This piece stiffens a blotter's 4 mm lid from below and carries the upper electrode. Keep it under 450 g, since it's lifted every run. Datum: centre of its underside, y to the rear.

The electrode, 234 x 207 mm with 50 mm radius hollows 8 mm deep at mid-side, is taped beneath. M4 screws at (±110, ±96.5) enter by 10.1 mm, and the electrode's dimples rise 1 mm into this piece, 7 mm across there. The electrode's terminal tab stands up at x 95, inner face at y -104.5, and wants backing. An M4 stud passes through it 5.1 mm up and reaches 8.6 mm further in, with a nut 7 mm across flats and 3.2 mm thick that mustn't turn. An 8.5 mm lead sleeve on the same axis must clear the lid. Hand screws, 6 mm thick, pass at (±115, 0), pull the lid down with 125 N each, and may sit 1.5 mm off sideways. 300 a year.

The lead's sleeve reaches 9.3 mm up, so the lid must be higher than that. I use 12 mm acrylic; before any pockets, it's 27 times as stiff as the 4 mm lid for the same width.

Solid, it would weigh about 700 g. Sixteen pockets of 49 x 41 mm, 9 mm deep and open to the lid, bring it to about 360 g. The ribs are 5 mm, except a 10 mm one running between the hand screws, where the bending is greatest.

The outline follows the electrode with a 1 mm rim, so the front face lands at y -104.5 and backs the tab. At the hollows it stays 2 mm from the screws, more than their 1.5 mm of play, and supports the lid close to the load.

A notch 7.2 mm wide holds the nut by its flats, and a blind 4.2 mm hole takes the stud. Corner holes are tapped, with 8 mm countersinks below for the dimples and 6 mm ones above for spare cement. It's routed lid side up and drilled in a jig.

CAD program (CadQuery, mm):

```python
"""Cathode block."""

import cadquery as cq

PLATE_T, TAPE_T = 0.91, 1  # 20 gauge sheet on double-sided tape, which takes up the acrylic's greater expansion
PLATE_R = 1
CATHODE_W, CATHODE_D = 234, 207
SCALLOP_R, SCALLOP_DEPTH = 50, 8
CATHODE_SCREW_X, CATHODE_SCREW_Y = 110, 96.5
DIMPLE_SINK = 8
CEMENT_TRAP = 6
BLOCK_T = 12
POCKET_W, POCKET_D, POCKET_H, POCKET_R = 49, 41, 9, 7  # they lighten the block; the lid closes them
RIB, MIDDLE_RIB = 5, 10  # the middle one runs from thumb screw to thumb screw
NUT_SLOT_W, STUD_HOLE = 7.2, 4.2
CATHODE_PIN_X, CATHODE_PIN_Z = 95, 7
TAB_BEND_R = 1
BLOCK_RIM = TAB_BEND_R  # it backs the tab and guards the plate's edge
NOTCH_DEPTH, NOTCH_R, STUD_DEPTH = 5.5, 2.5, 9.5  # for the nut and the stud in the block
M4 = 4
STUD_Z = CATHODE_PIN_Z - PLATE_T - TAPE_T  # over the block's underside
TAB_Y = -CATHODE_D / 2 - TAB_BEND_R  # inner face of the cathode's tab


def corners(x, y):
    return [(-x, -y), (x, -y), (x, y), (-x, y)]


CATHODE_SCREWS = corners(CATHODE_SCREW_X, CATHODE_SCREW_Y)
POCKETS = [place for i in (0, 1) for j in (0, 1) for place in corners((i + 0.5) * (POCKET_W + RIB), (MIDDLE_RIB + POCKET_D) / 2 + j * (POCKET_D + RIB))]


def cathode_blank(thickness, rim=0):
    reach = CATHODE_W / 2 - SCALLOP_DEPTH + SCALLOP_R
    scallops = (  # the thumb screws pass here
        cq.Workplane("XY")
        .pushPoints([(-reach, 0), (reach, 0)])
        .circle(SCALLOP_R - rim)
        .extrude(thickness)
    )
    return (
        cq.Workplane("XY")
        .rect(CATHODE_W + 2 * rim, CATHODE_D + 2 * rim)
        .extrude(thickness)
        .edges("|Z")
        .fillet(PLATE_R + rim)
        .cut(scallops)
    )


notch = (
    cq.Workplane("XY")
    .center(CATHODE_PIN_X, TAB_Y)
    .rect(NUT_SLOT_W, 2 * NOTCH_DEPTH)
    .extrude(BLOCK_T)
    .edges("|Z")
    .fillet(NOTCH_R)
)

pockets = (
    cq.Workplane("XY", origin=(0, 0, BLOCK_T - POCKET_H))
    .pushPoints(POCKETS)
    .rect(POCKET_W, POCKET_D)
    .extrude(POCKET_H)
    .edges("|Z")
    .fillet(POCKET_R)
)

block = cathode_blank(BLOCK_T, BLOCK_RIM).cut(notch).cut(pockets)
block = (
    block.faces("<Z")
    .workplane(origin=(0, 0, 0))
    .pushPoints(CATHODE_SCREWS)
    .cskHole(M4, DIMPLE_SINK, 90)
)
block = (
    block.faces(">Z")
    .workplane(origin=(0, 0, 0))
    .pushPoints(CATHODE_SCREWS)
    .cskHole(M4, CEMENT_TRAP, 90)
)
block = (
    block.copyWorkplane(cq.Workplane("XZ", origin=(0, TAB_Y, 0)))
    .pushPoints([(CATHODE_PIN_X, STUD_Z)])
    .hole(STUD_HOLE, STUD_DEPTH)
)

result = block
```
